We need a lid for the underside of a floor-standing robot's round base, to keep dust and mice out of the room where the harness runs. Datum: the base's centre axis and the floor, z up. The lid seats against a ledge that faces down at z 8. The ledge runs from radius 150 to radius 163, where the drum wall begins. It has six M4 threads on a 310 mm circle, the first at 30° and the rest at equal steps. Everything, screw heads included, must stay above the floor. A few cables may rest on the lid; it carries nothing else. It comes off perhaps twice in the robot's life. Indoors, with grinding dust. 400 a year.

The lid only has to span a 300 mm opening and hold up a few cables, so 1.5 mm DC01 sheet is enough. It is laser cut flat, with no bends, and powder coated.

I make the disc 323 mm across. That leaves 1.5 mm all round inside the 326 mm recess, so a coated edge still drops in, and it overlaps the ledge by 11.5 mm. Six 4.5 mm holes on the 310 mm circle leave 4.25 mm of sheet to the rim.

Height is the tight part. The lid's outer face lies at z 6.5. An M4 cap head is 4 mm high, so it ends 2.5 mm above the floor.

The model, in CadQuery:

```python
"""Bottom cover. Here z = 0 is the face against the ledge, 8 mm above the floor, and z points down."""

import cadquery as cq

CLEARANCE = {3: 3.4, 4: 4.5, 5: 5.5, 6: 6.6, 8: 9, 10: 11, 14: 15}

DRUM_R = 172
DRUM_WALL = 9
LEDGE_R = 150
SHEET = 1.5

cover = (
    cq.Workplane("XY")
    .circle(DRUM_R - DRUM_WALL - 1.5)
    .polarArray(LEDGE_R + 5, 30, 360, 6)
    .circle(CLEARANCE[4] / 2)
    .extrude(SHEET)
)

result = cover
```
